A compound gear in a servo turns on a fixed, hardened pin of Ø2 h6. You design its pinion; heights count from the brass bush face on which it runs.

- It carries a wheel, 0.8 mm thick, from 0.1 to 0.9 mm. The wheel's hole has 14 internal grooves to module 0.3, Ø4.36 over and Ø3.9 inside.
- It drives a wheel of 46 teeth, module 0.3, 20°, shift −0.3, 9.0 mm away, at 1.4 to 2.5 mm. Ratio 46 : 14; the pinion's share of backlash is 0.02 mm.
- The next gear on the pin rests on it at 3.0 mm.
- Another wheel, Ø17.36 mm, turns 11.0 mm away, with its underside at 3.0 mm.

It passes on 33 mN m at stall and turns at up to 7,500 rpm in grease. 20,000 a year.

The wheel's hole already has the pinion's tooth form, so the teeth simply run on through it, turned down to Ø4.4 mm. That is 0.04 mm tight in the hole, and the teeth carry the torque. The stub is 0.9 mm long, so it stands 0.1 mm proud of the wheel and takes the end load on the bush.

The full teeth are Ø4.98 mm. Carried on to 3.0 mm, they would rub on the underside of the Ø17.36 wheel, since 2.49 + 8.68 = 11.17 mm and the axes are only 11.0 mm apart. They therefore stop at 2.6 mm, and a plain collar of Ø3.5 mm carries on to 3.0 mm for the next gear.

The bore is 2.02 mm, a close running fit on the pin, with 0.8 mm of metal under the tooth roots. Since it is both bearing and gear, it is made of 16MnCr5: turned, reamed, hobbed and case-hardened, with the stub then ground true to the bore.

The model, in CadQuery:

```python
"""First pinion."""

import math
import cadquery as cq

mesh_2 = (0.3, 14, 46, 0.3, 0.07)  # gear 1 to gear 2
pressure_angle, pinion_thinning = 20, 0.02  # the pinion's share of the backlash
running_d = 2.02
bush_h = 1.3
deck_bush_z = 22.0
thrust = 0.1  # a pinion stands proud of its wheel and takes the end load
gear_gap = 0.5
wheel_1_t = 0.8
stub_1_d = 4.4
collar_1_d = 3.5
wheel_2_t = 1.1
gear_1_z = deck_bush_z + bush_h
wheel_2_z = gear_1_z + thrust + wheel_1_t + gear_gap
gear_3_z = wheel_2_z + wheel_2_t + gear_gap
pinion_1_h = gear_3_z - gear_1_z
collar_1_h = gear_gap - thrust
tooth_chamfer = 0.1


def polar(radius, angle):
    return radius * math.cos(angle), radius * math.sin(angle)


def pinion_of(mesh):
    return mesh[0], mesh[1], mesh[3], pinion_thinning


def tip_d(gear):
    module, teeth, shift, _ = gear
    return module * (teeth + 2 + 2 * shift)


def toothed(gear):
    """The outline of an involute gear, with a gap on +X."""
    module, teeth, shift, thinning = gear
    alpha = math.radians(pressure_angle)
    base = module * teeth / 2 * math.cos(alpha)
    tip = tip_d(gear) / 2
    root = module * (teeth - 2.5 + 2 * shift) / 2
    pitch = 2 * math.pi / teeth

    def half(radius):
        roll = math.acos(min(base / radius, 1))
        thickness = math.pi / 2 + 2 * shift * math.tan(alpha) - thinning / module
        return thickness / teeth + math.tan(alpha) - alpha - math.tan(roll) + roll

    flank = (base + tip) / 2
    outline = cq.Workplane("XY").moveTo(*polar(root, pitch / 2 - half(base)))
    for k in range(teeth):
        middle = (k + 0.5) * pitch
        outline = (
            outline.lineTo(*polar(base, middle - half(base)))
            .threePointArc(polar(flank, middle - half(flank)), polar(tip, middle - half(tip)))
            .threePointArc(polar(tip, middle), polar(tip, middle + half(tip)))
            .threePointArc(polar(flank, middle + half(flank)), polar(base, middle + half(base)))
            .lineTo(*polar(root, middle + half(base)))
            .threePointArc(polar(root, middle + pitch / 2), polar(root, middle + pitch - half(base)))
        )
    return outline.close()


height = pinion_1_h
stub_l = wheel_1_t + thrust
gear = pinion_of(mesh_2)

tip_r, bore_r, c = tip_d(gear) / 2 + 0.01, running_d / 2, tooth_chamfer
stub_r, collar_r = stub_1_d / 2, collar_1_d / 2
profile = [
    (bore_r, c),
    (bore_r + c, 0),
    (stub_r - c, 0),
    (stub_r, c),
    (stub_r, stub_l),
    (tip_r, stub_l),
    (tip_r, height - collar_1_h - c),
    (tip_r - c, height - collar_1_h),
    (collar_r, height - collar_1_h),
    (collar_r, height),
    (bore_r + c, height),
    (bore_r, height - c),
]
blank = cq.Workplane("XZ").polyline(profile).close().revolve(360, (0, 0, 0), (0, 1, 0))

result = blank.intersect(toothed(gear).extrude(height))
```
